Each front foot of a landing drone is the flat end of a painted aluminium strip, 15 mm wide with 0.4 mm edge chamfers and about 18 mm long before it bends upward, and it needs a sole that grips and can be renewed in the field. It meets concrete, gravel and wet grass at -10 to 40 °C, takes up to 330 N in a hard landing, and touches first along its rear edge because the aircraft stands 3.5 degrees nose up. With two per aircraft the yearly need is 200, plus spares.

The sole is a wearing part, so it should be cheap, flat and easy to peel off and replace. EPDM sheet resists weather and stays flexible in the cold. Cut from 2 mm sheet, it needs no mould. It is glued to the painted strip with a contact adhesive made for EPDM, because common glues hold this rubber poorly.

The pad is 18 x 14 mm. That uses the foot's flat length and stays inside the 14.2 mm left between the chamfers, so no edge overhangs to catch and lift. With the corners rounded to 3 mm, which also keeps them from peeling, about 244 mm² remains: 330 N gives 1.4 MPa if all of it bears. But the 3.5 degrees hold the front edge 0.9 mm higher than the rear one, so the rear half may take the whole blow: 2.7 MPa on average and about twice that at the edge. Solid rubber stands that for a moment, but the rear edge wears first and decides when the pad is due. The outline is symmetrical, so one pad fits either foot and either way round. There are no holes, because a screw head would reach the ground as the rubber wore.

The model, in build123d:

```python
"""Foot pad."""

from build123d import *

PAD = (18, 14, 2)


def outline(points, radius=0):
    """A flat face with rounded corners."""
    turning = sum(a[0] * b[1] - a[1] * b[0] for a, b in zip(points, points[1:] + points[:1]))
    face = Face(Wire.make_polygon(points if turning > 0 else points[::-1]))
    return face.fillet_2d(radius, face.vertices()) if radius else face


def window(x0, x1, y0, y1, radius=0):
    return outline([(x0, y0), (x1, y0), (x1, y1), (x0, y1)], radius)


def opening(x, y, wide, high, radius=0):
    return window(x - wide / 2, x + wide / 2, y - high / 2, y + high / 2, radius)


face = opening(0, 0, *PAD[:2], 3)
cuts = ()
thick = PAD[2]
tabs = ()

with BuildPart() as piece:
    with BuildSketch():
        add([face, *tabs])
        if cuts:
            add(list(cuts), mode=Mode.SUBTRACT)
    extrude(amount=thick / 2, both=True)

result = piece.part
```
